- Holds the washable cloth of a window cleaning robot to its plate; the user peels the cloth off by hand.
- Datum: plate's centre.
- Plate: flat ABS, 207 mm square, cut away by R12 mm round each corner roller at (±98.5, ±98.5).
- Cloth: same outline, square opening of 167 mm with R6 corners, loop fabric on its back. It lies 0.8 mm below the plate.
- Four screws are reached through 6 mm holes in the plate at (±96.8, ±76).
- Drag of the wet cloth: about 7 N, in any direction.
- Wet, with glass cleaner, and hundreds of cloth changes.
- 60,000 a year.

The cloth must hold against sideways drag but come off by peeling, which is what hooks and loops do. Self-adhesive polyester hook sheet takes up hardly any water, and die cutting gives the whole frame in one stroke.

A single frame covers about 134 cm², so 7 N of drag is only 0.5 kPa of shear. Strips would also hold that, but would leave parts of the cloth's edge free to fold.

The outline is 206 mm, 0.5 mm inside the plate's edge all round, so a slightly misplaced tape does not stick out and catch. The opening matches the cloth's 167 mm. At 1 mm thick, the hooks reach 0.2 mm into the loops. Four 6 mm holes keep the screws within reach once the cloth is off.

The model, in CadQuery:

```python
"""Hook tape."""

import cadquery as cq

TOWER_X = 96.8
TOWER_Y = 76
PLATE_SIDE = 207
ACCESS_D = 6  # holes under the cloth for the cover's screws
TAPE_T = 1
CLOTH_OPEN, CLOTH_OPEN_R = 167, 6  # square, so that the cloth fits every way round
CORNER_AT = 98.5
ROLLER_D = 20
ROLLER_GAP = 2


def four(x, y):
    return [(x, y), (-x, y), (-x, -y), (x, -y)]


CORNERS = four(CORNER_AT, CORNER_AT)
TOWERS = four(TOWER_X, TOWER_Y)


def make_pad(side, thickness):
    """The plate's and the cloth's outline, cut away round the four rollers."""
    return (
        cq.Workplane("XY")
        .rect(side, side)
        .extrude(thickness)
        .pushPoints(CORNERS)
        .circle(ROLLER_D / 2 + ROLLER_GAP + (PLATE_SIDE - side) / 2)
        .cutThruAll()
        .edges("|Z")
        .fillet(1.5)
    )


def make_hook_tape():
    opening = (
        cq.Workplane("XY")
        .rect(CLOTH_OPEN, CLOTH_OPEN)
        .extrude(TAPE_T)
        .edges("|Z")
        .fillet(CLOTH_OPEN_R)
    )
    access = cq.Workplane("XY").pushPoints(TOWERS).circle(ACCESS_D / 2).extrude(TAPE_T)
    return make_pad(PLATE_SIDE - 1, TAPE_T).cut(opening).cut(access)


result = make_hook_tape()
```
